This piece ties a helicopter's tail boom to its two side plates. Datum: the boom's axis, at the rear face, where the boom's flange sits.

Boom flange: 88 mm across, with four 6.6 mm holes on a 70 mm circle at 45 degrees and two reamed 5 mm holes on the same circle, level with the axis. A drive belt comes out of the boom's 41 mm bore and must pass.

Side plates: 2 mm aluminium, inner faces 92 mm either side of the axis. Each has 4.5 mm holes 93, 55 and 19 mm below the axis, a reamed 4 mm hole 74 mm below it and a 4 mm slot 37 mm below it, all 6 mm ahead of the rear face.

The tail rotor pushes sideways with up to 50 N, 1,253 mm behind the rear face. Antenna leads must get through below the boom. Keep it light. 40 a year.

50 N at 1.253 m makes 63 N m. The flange's screws stand 49.5 mm apart, so each of the two on the pulling side takes 63 / 0.0495 / 2 = 640 N. That is easy for M6 threads in aluminium. The side plates get about 340 N each.

I mill it from 12 mm 6061-T6 plate. The thickness gives the M6 screws 10 mm of thread, and leaves 4 mm of metal on each side of the M4 threads in the edges. Sheet would need brackets for both.

The outline is 184 mm wide and narrows above to 72 mm, just over the flange. A 42 mm hole passes the belt. Two windows take out weight and let the leads through, leaving side posts 16 mm wide, deep enough for the edge threads, and a 12 mm web in the middle.

Dowel holes are made 0.02 mm tight, two for the flange and two in each edge, so dowels set the boom's direction and the screws only clamp.

The part in build123d (millimetres):

```python
"""Bulkhead. Its origin is on the boom's axis, in the front face; z points aft, y up."""

import math
from build123d import *

PITCH = {3: 0.5, 4: 0.7, 5: 0.8, 6: 1, 8: 1.25, 10: 1}  # ISO metric coarse, except M10 x 1, which is fine
PRESSED = 0.02
FRAME_Y = 92
FRAME_T = 2
BOOM_Z = 545
BOOM_D = 45
BULKHEAD_T = 12
BULKHEAD_SCREWS_Z = (452, 490, 526)
BULKHEAD_DOWELS_Z = (471, 508)
ROOT_BOLTS = 70
UNDER = (Align.CENTER, Align.CENTER, Align.MAX)
X = Vector(1, 0, 0)
Z = Vector(0, 0, 1)
SIDES = (-1, 1)  # left, right


def facing(point, way):
    """A place whose z points along way: out of a hole, or toward a screw's head."""
    return Location(Plane(Vector(point), z_dir=Vector(way)))


def polar(radius, angle, z=0):
    return Vector(radius * math.cos(math.radians(angle)), radius * math.sin(math.radians(angle)), z)


def circle_of(diameter, count, z, way=Z, start=0):
    return [facing(polar(diameter / 2, start + 360 * k / count, z), way) for k in range(count)]


def holes(places, d, depth):
    with Locations(*places):
        Cylinder(d / 2, depth, align=UNDER, mode=Mode.SUBTRACT)


def tapped(places, d, depth):
    """Blind threads, drilled three pitches deeper."""
    holes(places, d, depth)
    holes(places, d - PITCH[d], depth + 3 * PITCH[d])


def outline(points, radius=0):
    """A polygon with rounded corners; a third number at a point is that corner's own radius."""
    turn = sum(a[0] * b[1] - b[0] * a[1] for a, b in zip(points, points[1:] + points[:1]))
    with BuildSketch() as sketch:
        Polygon(*[p[:2] for p in (points if turn > 0 else points[::-1])], align=None)
        for p in points:
            if r := p[2] if len(p) > 2 else radius:
                fillet(sketch.vertices().sort_by_distance((p[0], p[1], 0))[0], r)
    return sketch.sketch


def prism(plane, sketch, length, mode=Mode.ADD):
    extrude(plane * sketch, length, mode=mode)


def plate(shape, thickness, drilled, windows=()):
    """Flat sheet on z = 0; drilled: {diameter: [(x, y)]}."""
    with BuildPart() as piece:
        prism(Plane.XY, shape, thickness)
        for window in windows:
            prism(Plane.XY, window, thickness, Mode.SUBTRACT)
        for d, spots in drilled.items():
            holes([Pos(x, y, thickness) for x, y in spots], d, thickness)
    return piece.part


def spots_of(places, centre=(0, 0)):
    return [(centre[0] + p.position.X, centre[1] + p.position.Y) for p in places]


DOWEL_DEEP = 10 - FRAME_T
ROOT_SCREWS, ROOT_DOWELS = circle_of(ROOT_BOLTS, 4, 0, Z, 45), circle_of(ROOT_BOLTS, 2, 0)

low, high = BULKHEAD_SCREWS_Z[0] - 8 - BOOM_Z, BULKHEAD_SCREWS_Z[-1] + 11 - BOOM_Z
blank = plate(outline([(-FRAME_Y, low), (FRAME_Y, low), (FRAME_Y, high), (36, 45), (-36, 45), (-FRAME_Y, high)], 4), BULKHEAD_T,
              {BOOM_D - 3: [(0, 0)], 6: spots_of(ROOT_SCREWS), 5 - PRESSED: spots_of(ROOT_DOWELS)},
              [outline([(side * x, y) for x, y in ((6, low + 9), (76, low + 9), (76, -16), (48, -16), (30, -44), (6, -44))], 7) for side in SIDES])
with BuildPart() as bulkhead:
    add(blank)
    tapped([facing((side * FRAME_Y, z - BOOM_Z, BULKHEAD_T / 2), side * X) for z in BULKHEAD_SCREWS_Z for side in SIDES], 4, 9)
    holes([facing((side * FRAME_Y, z - BOOM_Z, BULKHEAD_T / 2), side * X) for z in BULKHEAD_DOWELS_Z for side in SIDES], 4 - PRESSED, DOWEL_DEEP + 1)

result = bulkhead.part
```
